This gear ends the drive in a toy car's track arm, and carries and turns a belt sprocket outside it. Its axis is 17.1 mm from a nylon idler with 22 teeth of module 0.6, 4 mm wide. From the teeth's inner face, the ABS arm offers a thrust face at -0.6 mm with a 5.3 mm spigot, 4.4 long, and an ABS lid with a 9.24 mm bore from 4.6 to 10.5, where it has narrowed to 9.12.

The sprocket has a hexagon socket, 7.2 mm across flats at its mouth and 7.0 at its floor, from 13.6 to 23.4, and a 2.3 mm tapping screw that reaches 7 mm in. It also has 36 belt grooves, and two sprockets of an arm must stand in phase on whatever tooth and flat they are fitted. Loads are 67 mN m, and 25 N across the axis at 23.3 mm. 400,000 a year, greased.

At 17.1 mm from the idler, 35 standard teeth would fit. But the sprocket has 36 grooves and six flats, so 36 teeth are wanted: one for each groove and six for each flat. Then any way of fitting gives the same phase. A profile shift of -0.5 brings the larger gear back to the given distance.

Gear, journal and hexagon are one acetal moulding, which runs well on the arm's plastic. A 5.56 mm bore turns on the spigot and a 9 mm journal in the lid, so the gear is held right under its teeth and again further out.

The hexagon is 10 mm long and tapers with its socket, from 7 mm across flats at its root to 6.8 at its end. With 25 N at 9.9 mm from its root, it bends at about 7 MPa. Its end has a 1.9 mm pilot, 9 mm deep, for the screw. The web is dished 1.2 mm from both faces to even out the section.

The part in CadQuery (millimetres):

```python
"""Hub gear."""

import math
import cadquery as cq

FINE_DRAFT = 0.6
RUN = 0.2  # on the diameter, or endwise, between pieces that run
PILOT = 1.9
ARM_MODULE = 0.6
BACKLASH = 0.12
HUB_TEETH = 36
HUB_SHIFT = -0.5
ARM_GEARS_AT, ARM_GEAR_WIDTH, GEAR_HUB = 38, 4, 0.4
ARM_DISH = 1.2
HEX, HEX_AT, HEX_LENGTH = 7, 51.4, 10
ARM_END = 48.5
HUB_JOURNAL, HUB_SPIGOT = 9, 5.3


def lean(height, angle=FINE_DRAFT):
    return abs(height) * math.tan(math.radians(angle))


def turned(points):
    """A section of (radius, z) points revolved about z."""
    return cq.Workplane("XZ").polyline(points).close().revolve(360, (0, 0, 0), (0, 1, 0))


def post(d, z0, z1, draft=FINE_DRAFT):
    """A round boss or hole, d across at z0, that narrows toward z1 by the draft."""
    return turned([(0, z0), (d / 2, z0), (d / 2 - lean(z1 - z0, draft), z1), (0, z1)])


def bore(d, z0, z1, draft=FINE_DRAFT, lead=0.3):
    """A hole, d across at z0, that runs to z1 and has a lead-in at z0."""
    lead_in = post(d + 2 * lead, z0, z0 + math.copysign(lead + 0.1, z1 - z0), 45)
    return post(d, z0, z1, draft).union(lead_in)


def teeth(module, count, shift=0.0, rotation=0.0):
    """A 20 degree involute gear with a tooth on +x, turned by rotation."""
    pitch, angle = module * count / 2, math.radians(20)
    base, tip, root = pitch * math.cos(angle), pitch + module * (1 + min(shift, 0.25)), pitch - module * (1.25 - shift)
    thick = module * (math.pi / 2 + 2 * shift * math.tan(angle)) - BACKLASH / 2

    def involute(r):
        a = math.acos(min(base / r, 1))
        return math.tan(a) - a

    def half(r):
        return thick / (2 * pitch) + involute(pitch) - involute(r)

    def spot(r, a):
        return (r * math.cos(a), r * math.sin(a))

    start = max(base, root)
    radii = [root] * (root < base - 0.15) + [start + (tip - start) * k / 3 for k in range(4)]
    radii[0] = root
    step = 2 * math.pi / count
    first = math.radians(rotation)
    profile = cq.Workplane("XY").moveTo(*spot(root, first - half(root)))
    for k in range(count):
        mid = first + k * step
        rise, fall = ([spot(r, mid + way * half(r)) for r in radii] for way in (-1, 1))
        profile = (
            profile.spline(rise[1:], includeCurrent=True)
            .threePointArc(spot(tip, mid), fall[-1])
            .spline(fall[-2::-1], includeCurrent=True)
            .threePointArc(spot(root, mid + step / 2), spot(root, mid + step - half(root)))
        )
    return profile.close()


def dish(gear, inner, outer, width, depth):
    """Cores a gear's web out from both faces."""
    for z, way in ((0, 1), (width, -1)):
        gear = gear.cut(
            turned([(inner, z), (inner + 0.1, z + way * depth), (outer - 0.1, z + way * depth), (outer, z)])
        )
    return gear


shoulder = HEX_AT - ARM_GEARS_AT
gear = teeth(ARM_MODULE, HUB_TEETH, HUB_SHIFT, 180 / HUB_TEETH).extrude(ARM_GEAR_WIDTH)
gear = dish(gear, 5.4, 8.3, ARM_GEAR_WIDTH, ARM_DISH)

r, collar = HUB_JOURNAL / 2, ARM_GEAR_WIDTH + GEAR_HUB
journal = ARM_END - ARM_GEARS_AT
hub = turned([(0, -GEAR_HUB), (r, -GEAR_HUB), (r, 0), (r + 0.7, 0), (r + 0.7, collar), (r, collar),
              (r - 0.06, journal), (r - 0.1, shoulder - 0.4), (r - 0.4, shoulder), (0, shoulder)])

hexagon = (
    cq.Workplane("XY", origin=(0, 0, shoulder))
    .polygon(6, HEX / math.cos(math.pi / 6))
    .extrude(HEX_LENGTH, taper=FINE_DRAFT)
    .faces(">Z")
    .edges()
    .chamfer(0.4)
)

result = (
    gear.union(hub)
    .union(hexagon)
    .cut(bore(HUB_SPIGOT + RUN + 0.06, -GEAR_HUB, shoulder - 2))
    .cut(bore(PILOT, shoulder + HEX_LENGTH, shoulder + 1))
)
```
